Three microplates stand side by side on a flat metal cover in a pipetting machine, and this part keeps them in place while tips dip into their wells. The plates measure 127.76 x 85.48 mm to ANSI/SLAS, with long sides along x and centres at x = -140, 0 and 140, y = 0. They rest on what lies beneath: the outer two on the cover, the middle one, 0.5 mm higher, on a heater block of 112 x 76 mm that rises 15 mm above the cover, inside the plate's skirt. The cover measures 430 x 140 mm and has M4 posts under it at x = ±202 and y = ±56. Plates are put in and lifted out by hand, from above, and the place is wiped with disinfectant. Each machine has one, which makes 120 a year.

The nest only has to locate plates sideways, so it is a frame with three openings right through it. The plates then stand on cover and heater, and the nest's thickness has no effect on well height.

I cut it from 6 mm 6061 plate, 424 x 134 mm, which stays inside the cover's edge. The laser makes outline and rough openings; the mill finishes the seats, because they position the wells.

Each seat is 128.26 x 85.98 mm, which leaves 0.25 mm a side. Its corners are R1.5, small enough for the plates' own corners. The upper 3.5 mm slopes out at 30°, so a plate placed up to 2 mm off slides in. Between neighbouring seats 11.7 mm of metal is left at the bottom and 7.7 mm at the top.

Four 4.5 mm holes match the posts and leave the screw heads clear of the slopes. Anodising protects it from the disinfectant.

The model, in FreeCAD:

```python
"""Module nest."""

import math

import FreeCAD as App
import Part
from FreeCAD import Vector

CLEAR = {2: 2.4, 2.5: 2.9, 3: 3.4, 4: 4.5, 5: 5.5, 6: 6.6}
PLATE_L = 127.76
PLATE_W = 85.48
NEST_PLAY = 0.25
NEST_R, NEST_LEAD = 1.5, (3.5, 30)  # the standard's smallest corner; height and angle of the slope that leads a plate in
NEST_T = 6
MODULE = (430, 140)
MODULE_PITCH = 140
MODULE_POSTS = (404, 112)
Z = Vector(0, 0, 1)


def pair(pitch, middle=0):
    return (middle - pitch / 2, middle + pitch / 2)


def row(count, pitch, middle=0):
    return [middle + (k - (count - 1) / 2) * pitch for k in range(count)]


def oblong(u0, u1, v0, v1, radius, z):
    """The outline of a rectangle with round corners, at height z."""
    centres = [
        (u1 - radius, v1 - radius),
        (u0 + radius, v1 - radius),
        (u0 + radius, v0 + radius),
        (u1 - radius, v0 + radius),
    ]
    arcs = [
        Part.makeCircle(radius, Vector(u, v, z), Z, 90 * k, 90 * (k + 1))
        for k, (u, v) in enumerate(centres)
    ]
    edges = []
    for k, arc in enumerate(arcs):
        following = arcs[(k + 1) % 4]
        edges += [arc, Part.makeLine(arc.Vertexes[-1].Point, following.Vertexes[0].Point)]
    return Part.Wire(edges)


def prism(outline, height):
    return Part.Face(outline).extrude(Z * height)


def plate_seat(x, y, z, grow=0):
    """A microplate's footprint to ANSI/SLAS 1, with play."""
    play = 2 * (NEST_PLAY + grow)
    return oblong(*pair(PLATE_L + play, x), *pair(PLATE_W + play, y), NEST_R + grow, z)


def nest(body, x, y, top):
    """A seat with sloping edges."""
    high, angle = NEST_LEAD
    spread = high * math.tan(math.radians(angle))
    seat = prism(plate_seat(x, y, top - NEST_T), NEST_T - high)
    lead = Part.makeLoft([plate_seat(x, y, top - high), plate_seat(x, y, top, spread)], True, True)
    return body.cut(seat).cut(lead)


plate = prism(oblong(*pair(MODULE[0] - 6), *pair(MODULE[1] - 6), 4, 0), NEST_T)
for x in row(3, MODULE_PITCH):
    plate = nest(plate, x, 0, NEST_T)
for x in pair(MODULE_POSTS[0]):
    for y in pair(MODULE_POSTS[1]):
        plate = plate.cut(Part.makeCylinder(CLEAR[4] / 2, NEST_T, Vector(x, y, 0)))

result = plate.removeSplitter()
Part.show(result)
```
